On a gantry's cross carriage, a 6 mm wall stands 141 mm high on a 10 mm deck, and the corner between them needs stiffening above each front guide block. The block is 98 mm long and sits under the deck, its centre 101 mm out from the wall's face; it pushes up with as much as 3 kN. Four M8 screws hold it from above, 20 mm either side of its centre in both directions, with heads 13 mm across that must stay within reach of a key. The deck's edge is 191 mm from the wall. Both plates are mild steel and painted afterwards. Two corners a machine, so 40 a year.

The block's push bends the deck about the wall: 3 kN × 101 mm = 303 N m. A strip of 10 mm deck as wide as the block would see 186 MPa. An upright rib 135 mm high and 8 mm thick, less 8 mm at its cut corner, has W = 8 × 127² / 6 = 21,500 mm³ at the wall and brings that down to about 14 MPa. Farther out, where it tapers, it stays under 20 MPa.

The rib reaches 115 mm out, 14 mm past the block's centre, so the push enters it directly. Being 8 mm thick and centred on the block, it leaves 9.5 mm to the screw heads on either side. Its height stops 6 mm below the wall's top, which leaves room for the weld.

It is a triangle laser-cut from S235. The inner corner is cut off by 8 mm to clear the seam between wall and deck, and the two tips end in 8 mm lands, because a sharp tip would burn away in welding.

CAD program (OpenSCAD, mm):

```openscad
// Housing gusset.

$fn = 96;

GUSSET_T = 8;
GUSSET_LAND = 8;
HOUSING_GUSSET = [115, 135];

// A rib with a sniped corner.
module gusset(reach, height) {
    land = GUSSET_LAND;
    linear_extrude(height = GUSSET_T)
        polygon([
            [land, 0],
            [reach, 0],
            [reach, land],
            [land, height],
            [0, height],
            [0, land]
        ]);
}

gusset(HOUSING_GUSSET[0], HOUSING_GUSSET[1]);
```
